A small flap on the back of an indoor robot covers the main switch, and people must see where that switch is and be able to open the flap with one finger. This part sits on the flap's outer face and does both: it shows the on/off mark, a bar inside a ring, so that it can also be felt, and it gives a fingernail a hold at its lower edge. Magnets hold the flap with under 4 N. From the part's middle, the flap has pilot holes for 2.2 mm tapping screws at 9.5 mm left and 11.5 up, and at 9.5 right and 11.5 down. Part and screw heads together may stand at most 6 mm proud. The robot is wiped daily, and 300 are made a year.

At 300 a year a printed part needs no tool, and ABS stands daily wiping. The pad is 29 x 32 mm and 4 mm thick. With screw heads of 1.8 mm it stays just inside the 6 mm allowed.

The mark is sunk 2 mm: a ring of 19 mm outside and 13 inside, round a bar of 2.4 x 8 mm. That is deep enough to feel and leaves 2 mm of material behind it.

For the fingernail, a hollow 14 mm wide is cut into the back of the lower edge, 2.8 mm deep and 2.8 high. It leaves a 1.2 mm lip, which only has to take the magnets' 4 N. Printed face up, the hollow's 45 degree roof needs no support. Two 2.5 mm holes pass the screws.

CAD program (CadQuery, mm):

```python
"""Hatch pad."""

import cadquery as cq

PAD = (29, 32, 3)
PAD_RING, PAD_BAR, PAD_RELIEF, PAD_SCREWS = (19, 13), (2.4, 8), 2, [(-9.5, 11.5), (9.5, -11.5)]
PAD_T, PAD_GRIP = 4, (14, 2.8, 2.8)  # a hollow under its lower edge takes a fingernail

pad = (
    cq.Workplane("XY")
    .box(PAD[0], PAD[1], PAD_T, centered=(True, True, False))
    .edges("|Z")
    .fillet(PAD[2])
    .faces(">Z")
    .workplane(origin=(0, 0, PAD_T))
    .pushPoints(PAD_SCREWS)
    .hole(2.5)
)

top = cq.Workplane("XY", origin=(0, 0, PAD_T))
ring = top.circle(PAD_RING[0] / 2).circle(PAD_RING[1] / 2).extrude(-PAD_RELIEF)
bar = cq.Workplane("XY", origin=(0, 0, PAD_T)).rect(*PAD_BAR).extrude(-PAD_RELIEF)
pad = pad.cut(ring).cut(bar)

wide, deep, high = PAD_GRIP
grip = (
    cq.Workplane("YZ")
    .polyline([(-PAD[1] / 2, 0), (deep - PAD[1] / 2, 0), (-PAD[1] / 2, high)])
    .close()
    .extrude(wide / 2, both=True)
)

result = pad.cut(grip)
```
